Front half of a metering wheel's housing in a cup-dropping drone. A pocket carries each cup, 25 × 87 mm, down the front and lets it go at the bottom.

From the wheel's axis, y rear, z up:
- Wheel radius 36; side walls 88 apart. A tapping screw of 2.9 mm enters from each side at (−42, 0).
- A 6 mm spacer rod crosses at (−62, 37.1).
- The front ramp, 1.5 thick, falls 12° from (−156.5, 64) and ends 125 down its slope. It needs support near that end.
- A roller, 12 across and 81 long, turns on a 1.5 mm wire at (−29.9, 30.9). Jammed cups may load it with 56 N.
- A light-barrier head, 6 mm across, looks to the rear at z = −41 across the outlet, shaded from daylight.
- Dust and heat; 120 a year.

Housing, shelf, roller bearings and sensor holder all refer to the same axis. Printing them as one piece of nylon powder keeps them true to each other without a stack of brackets.

The shell is 2 mm thick with an inner radius of 37.5 mm, 1.5 mm off the wheel. It ends 44° below level. A lip 50 mm wide carries its curve on to 63°, where the cup may fall, and forms one side of the outlet, 17 mm from the centre plane.

A 3.5 mm shelf lies 0.2 mm under the ramp from 96 to 119 mm down. A boss on the spacer rod and a strut behind the roller carry it.

Ears 3 mm thick at both ends hold the wire in 2 mm holes. 82 mm remains between them for the 81 mm roller. At 56 N each ear takes 28 N, or about 6 MPa under the wire.

The sensor sits in a 6.2 mm bore and looks out through a 3 mm tube 4 mm long, which shades it.

The model, in FreeCAD:

```python
"""Front shroud. An ear at each end carries the roller's wire.

Drawn from the wheel's axis with x to the rear (the brief's y) and y up (its z); z runs along the axis, from midway between the side walls.
"""

import math
import FreeCAD as App
import Part
from FreeCAD import Vector

PILOT_HOLE = 2.4  # for 2.9 tapping screws in nylon
LEAD_IN = 0.4
SPACER_D = 6
SPACER_L = 89
FRONT, REAR = -1, 1
PANE_T = 1
WALL_T = 1.5
ROOM_Y = 156.5
KNEE_Z = 64
RAMP_ANGLE = {FRONT: 12, REAR: 26}  # the ramps end at two heights, so that their rows of cups can't prop each other
ROOM_W = SPACER_L - PANE_T
WHEEL_D = 72
SHROUD_R, SHROUD_T, SHROUD_SCREW_Y = 37.5, 2, 42
SHROUD_TOP, SHROUD_BOTTOM = {FRONT: 33, REAR: 4}, -44  # degrees
SHELF_SPAN, SHELF_DROP, SHELF_T, SHELF_BOSS = {FRONT: (96, 119), REAR: (104, 130)}, WALL_T + 0.2, 3.5, 10
LIP_W, LIP_T, LIP_Y, LIP_Z, BEAM_Z = 50, 7, 17, -47, -41
SHADE_D, SHADE_L = 3, 4  # the light barrier's heads look through short tubes, out of the daylight
ROLLER_D = 12
ROLLER_GAP = 1
ROLLER_ANGLE = 134
WIRE_HOLE = 2
WIRE_EAR_D = 5
WIRE_EAR_T = 3
SIDES = (-1, 1)


def polar(radius, degrees):
    return radius * math.cos(math.radians(degrees)), radius * math.sin(math.radians(degrees))


def on_ramp(side, down, above=0.0):
    """(y, z) of a point so far down the front or rear ramp and so far above its surface."""
    c, s = polar(1, RAMP_ANGLE[side])
    return side * (ROOM_Y - down * c - above * s), KNEE_Z - down * s + above * c


def prism(points, length, middle=0.0):
    """A polygon extruded along the wheel's axis, half of the length to each side of the middle."""
    corners = [Vector(p[0], p[1], middle - length / 2) for p in points]
    return Part.Face(Part.makePolygon(corners + corners[:1])).extrude(Vector(0, 0, length))


def rod(at, radius, length, middle=0.0):
    """A cylinder along the wheel's axis, half of the length to each side of the middle."""
    return Part.makeCylinder(radius, length, Vector(at[0], at[1], middle - length / 2))


def rims(part, radius):
    return [e for e in part.Edges if isinstance(e.Curve, Part.Circle) and abs(e.Curve.Radius - radius) < 1e-3]


SHELF_SPACERS = {s: on_ramp(s, SHELF_SPAN[s][0] + 2, -SHELF_DROP - SHELF_BOSS / 2) for s in SIDES}
ROLLER_AT = polar(WHEEL_D / 2 + ROLLER_GAP + ROLLER_D / 2, ROLLER_ANGLE)


def shroud(side):
    """Half of the wheel's housing, with a shelf under the ramp and one lip of the outlet. It slides over a spacer."""
    outer, (start, end), drop = SHROUD_R + SHROUD_T, SHELF_SPAN[side], SHELF_DROP
    toward = lambda *points: [(side * y, z) for y, z in points]
    screw = (side * SHROUD_SCREW_Y, 0)

    sector = prism(toward((0, 0), polar(70, SHROUD_BOTTOM), (70, 0), polar(70, SHROUD_TOP[side])), ROOM_W)
    half = rod((0, 0), outer, ROOM_W).common(sector)
    added = [
        prism([on_ramp(side, *at) for at in ((start, -drop), (end, -drop), (end, -drop - 8), (end - 8, -drop - SHELF_T), (start, -drop - SHELF_T))], ROOM_W),
        rod(screw, 4, ROOM_W),
        rod(SHELF_SPACERS[side], SHELF_BOSS / 2 - 0.1, ROOM_W),
        prism(toward((LIP_Y, LIP_Z), (LIP_Y + LIP_T, LIP_Z), (LIP_Y + LIP_T, -35), polar(outer - 0.5, -38), (LIP_Y, -24)), LIP_W),
    ]
    if side == FRONT:  # a strut carries the shelf, behind the roller
        added.append(prism([on_ramp(side, end, -drop - SHELF_T), on_ramp(side, end - 3, -drop - SHELF_T), polar(outer - 1, 170), polar(outer - 1, 160)], ROOM_W))
    half = half.multiFuse(added).removeSplitter()

    half = half.cut(rod((0, 0), SHROUD_R, ROOM_W))
    half = half.cut(rod(screw, PILOT_HOLE / 2, ROOM_W))
    half = half.cut(rod(SHELF_SPACERS[side], SPACER_D / 2 + 0.15, ROOM_W))
    half = half.makeChamfer(LEAD_IN, rims(half, SPACER_D / 2 + 0.15))

    # light barrier
    beam, inward = Vector(side * (LIP_Y + LIP_T + SHADE_L), BEAM_Z, 0), Vector(-side, 0, 0)
    half = half.fuse(Part.makeCylinder(4.5, SHADE_L + 1, beam, inward)).removeSplitter()
    half = half.cut(Part.makeCylinder(3.1, LIP_T, beam, inward))
    return half.cut(Part.makeCylinder(SHADE_D / 2, LIP_T + SHADE_L, beam, inward))


tip = Vector(*ROLLER_AT)
ear = [
    tip + Vector(*polar(WIRE_EAR_D / 2, 60)),
    on_ramp(FRONT, SHELF_SPAN[FRONT][1] - 1, -SHELF_DROP - 1),
    polar(SHROUD_R + 1, 165),
    polar(SHROUD_R + 1, 150),
    tip + Vector(*polar(WIRE_EAR_D / 2, -30)),
]
ears = []
for end in SIDES:
    middle = end * (ROOM_W - WIRE_EAR_T) / 2
    ears += [prism(ear, WIRE_EAR_T, middle), rod(tip, WIRE_EAR_D / 2, WIRE_EAR_T, middle)]
half = shroud(FRONT).multiFuse(ears).removeSplitter()

result = half.cut(rod(tip, WIRE_HOLE / 2, ROOM_W))
Part.show(result)
```
